Six quartz crystals lie in pockets of a carousel that turns in vacuum. One plate over all of them carries their spring contacts and comes off on the bench when crystals are changed. Datum: the carousel's axis and its flat top.

- Pockets: 14.2 mm wide, 60 degrees apart at 21 mm radius. Cover them, but leave open the end of a vent groove that reaches 29.6 mm radius at each.
- Contacts: one over each pocket's centre. Each is clamped through the plate between two ceramic insulators, one from either side, with 10 mm flanges and 5 mm spigots 1 mm long.
- Carousel: M3 threads at 26 mm radius, midway between pockets, and a 20 mm hub in the centre.
- Stay within 32 mm radius; gear teeth follow.
- Load: contact springs, and 0.3 N from a wiper.
- Bake at 130 °C; 300 a year.

The loads are tiny, so the insulators set the thickness. Their two spigots take 2 mm of each hole; a 2.5 mm plate leaves 0.5 mm between them, and the flanges clamp on steel instead of ceramic meeting ceramic. All features then go straight through one flat sheet, and laser-cut 304 needs no tooling and no threads.

The outline starts from a 51 mm disc. That reaches only 25.5 mm from the axis, while the pockets reach 28.1. Six 16 mm lobes therefore cover them with 0.9 mm to spare all round. They end at 29 mm, so 0.6 mm of each vent groove stays open. Between them, 7 mm lugs leave 1.8 mm of steel round the screw holes. Inside corners are rounded at 1 mm.

The 20.2 mm centre hole locates the plate on the hub. Screw holes of 3.4 mm and spigot holes of 5.2 mm leave play, so six screws and six contacts go in without forcing.

The part in FreeCAD (millimetres):

```python
"""Retainer."""

import FreeCAD as App
import Part
from FreeCAD import Vector

SCREW_PLAY = 0.4  # clearance holes
STATIONS, STATION_R = 6, 21
HUB_D = 20
RETAINER_T, RETAINER_CORE_D, LOBE_D, LOBE_ROOT_R, LUG_D, LUG_R, LUG_SCREW = 2.5, 51, 16, 1, 7, 26, 3
SPIGOT_HOLE = 5.2


def ring(d, r, start=0):
    """Upright cylinders as thick as the plate, evenly spaced on radius r."""
    # Starting on -x puts each seam on the side facing the centre, inside the core
    peg = Part.makeCylinder(d / 2, RETAINER_T, Vector(-r, 0, 0))
    return [peg.rotated(Vector(0, 0, 0), Vector(0, 0, 1), start + i * 360 / STATIONS)
            for i in range(STATIONS)]


core = Part.makeCylinder(RETAINER_CORE_D / 2, RETAINER_T)
plate = core.multiFuse(ring(LOBE_D, STATION_R, 90) + ring(LUG_D, LUG_R)).removeSplitter()

# The only straight edges are the upright ones at the roots of the lobes and lugs
roots = [e for e in plate.Edges if isinstance(e.Curve, Part.Line)]
plate = plate.makeFillet(LOBE_ROOT_R, roots)

plate = plate.cut(Part.makeCylinder(HUB_D / 2 + 0.1, RETAINER_T))
for hole in ring(SPIGOT_HOLE, STATION_R, 90) + ring(LUG_SCREW + SCREW_PLAY, LUG_R):
    plate = plate.cut(hole)

result = plate
Part.show(result)
```
